In a friction hinge, a swinging lug is clamped between a fork's fixed cheek and this part, the second cheek. It goes in with the hinge pin, once the lug is in place. All sizes are from the pin's axis.

- Pin: Ø6 mm.
- On one side a bush flange, Ø14, rubs on it. On the other a disc spring, Ø12.5, presses with 660 N.
- It must not turn with the lug. The fork has a straight wall 18 mm from the axis, which reaches 13.1 mm to one side of the centre line and 8.4 mm to the other. The wall stands 2.3 mm above the rubbing face.
- The friction torque on it is up to 1 N m, either way.
- The lug swings through 180°. Beyond the pin, away from the wall, there is room for 8 mm.
- It has to move freely along the pin as the bush wears.
- 16 a year, indoors.

A flat plate with one straight edge meets this. The edge faces the fork's wall with 0.1 mm of play, and the hole is 6.2 mm, so the plate can follow the wear along the pin. It can turn by only about 1.4° before a corner meets the wall.

I run the straight edge the full length of the wall, about 21.5 mm. The shorter side reaches 8.4 mm from the centre line, so 1 N m presses its corner on the wall with about 120 N. From there the flanks taper to a 7 mm radius round the pin, which covers the bush flange and stays out of the lug's way.

The thickness is 2 mm, so the whole edge bears on the 2.3 mm wall. Stainless 304 is hard enough for the spring's rim and the rubbing bush, and needs no coating that would wear off. It is laser cut and then tumbled, since a burr would score the bush.

CAD program (CadQuery, mm):

```python
"""Panel cheek. Its origin is the centre of the tube that carries the fork, so the pin's axis is at x = 25, y = 13. The bush rubs on the face at z = 0."""

import math
import cadquery as cq

BLOCK = 14
FOLD = (25, 13)  # from a tube's centre to its hinge axis
KNUCKLE_R = 7
PIN_D = 6
LOOSE_CHEEK_T = 2
CHEEK_PLAY, CHEEK_PIN_PLAY = 0.1, 0.2  # of a fork's loose cheek, at the floor and on the pin
SLOT, HEEL = 18, 15  # from the axis to a fork's floor; from its tube to the end of its flat


def tangent(point, leaf, way):
    """Where a leaf's flank, from that corner of its block, meets the knuckle."""
    dx, dy = point[0] - leaf[0], point[1] - leaf[1]
    angle = math.atan2(dy, dx) + way * math.acos(KNUCKLE_R / math.hypot(dx, dy))
    return (leaf[0] + KNUCKLE_R * math.cos(angle), leaf[1] + KNUCKLE_R * math.sin(angle))


def on_arm(leaf, along):
    """A point of a leaf, measured from the hinge axis toward its tube."""
    axis = cq.Vector(*leaf)
    return axis - axis.normalized() * along


leaf = FOLD
h, heel = BLOCK / 2, (HEEL, -BLOCK / 2)

beyond_floor = cq.Workplane(
    cq.Plane(origin=on_arm(leaf, SLOT - CHEEK_PLAY), xDir=cq.Vector(*leaf), normal=(0, 0, 1))
).box(4 * BLOCK, 4 * BLOCK, LOOSE_CHEEK_T, centered=(False, True, False))

result = (
    cq.Workplane("XY")
    .polyline([(-h, -h), heel, tangent(heel, leaf, 1), tangent((-h, h), leaf, -1), (-h, h)])
    .close()
    .extrude(LOOSE_CHEEK_T)
    .union(cq.Workplane("XY").moveTo(*leaf).circle(KNUCKLE_R).extrude(LOOSE_CHEEK_T))
    .intersect(beyond_floor)
    .cut(cq.Workplane("XY").moveTo(*leaf).circle((PIN_D + CHEEK_PIN_PLAY) / 2).extrude(LOOSE_CHEEK_T))
)
```
